Design the inboard upper rail of a rotor mast's frame. It ties the mast's top plate to the trusses that come from the drone's body.

Positions are along the rail from its middle:
- On its inboard face, two level 22 mm chords butt square at ±190 mm. Two more arrive at ±250 mm, 40° off square, each with a footprint 29 mm long.
- From below, two 25 mm square posts butt at ±190 mm.
- A 3 mm steel plate, 410 mm long and centred, lies on top and is welded along it. It overlaps the rail's width by 20 mm.
- Through that plate the drive belt pulls steadily toward the body with 3.7 kN.
- All its neighbours are steel and are welded to it. It works in rain and spray.

We need 40 a year.

Three directions of neighbours want flat faces, so the rail is a square tube. At 25 mm it matches the posts below and gives the plate its 20 mm of seat. The material is S355 with a 1 mm wall.

The belt's 3.7 kN comes in along the plate's weld and leaves through the chords. If the rail took all of it alone, as an even load between the chords at ±190 mm, bending would be 3,700 × 0.38 / 8 = 176 N·m, or about 250 MPa. That is below the 355 MPa yield, and the plate takes a share.

Length follows from the slanting chords. Their footprints end 264 mm from the middle, so a rail of 550 mm leaves 11 mm beyond them for the weld.

It is sawn square at both ends, with no holes or mitres: the chords and posts are cut to suit it instead. Rubber bungs close the ends after painting.

The model, in CadQuery:

```python
"""Mast top rail, along x with z up: one end is at x = 0, and the middle, from which the brief measures, at x = 275."""

import cadquery as cq

FRAME_D, FRAME_WALL = 25, 1
FRAME_CORNER = 2
INNER_RAIL_Y = 275

length = 2 * INNER_RAIL_Y
bore_d = FRAME_D - 2 * FRAME_WALL

bore = (
    cq.Workplane("YZ")
    .rect(bore_d, bore_d)
    .extrude(length)
    .edges("|X")
    .fillet(FRAME_CORNER - FRAME_WALL)
)

result = (
    cq.Workplane("YZ")
    .rect(FRAME_D, FRAME_D)
    .extrude(length)
    .edges("|X")
    .fillet(FRAME_CORNER)
    .cut(bore)
)
```
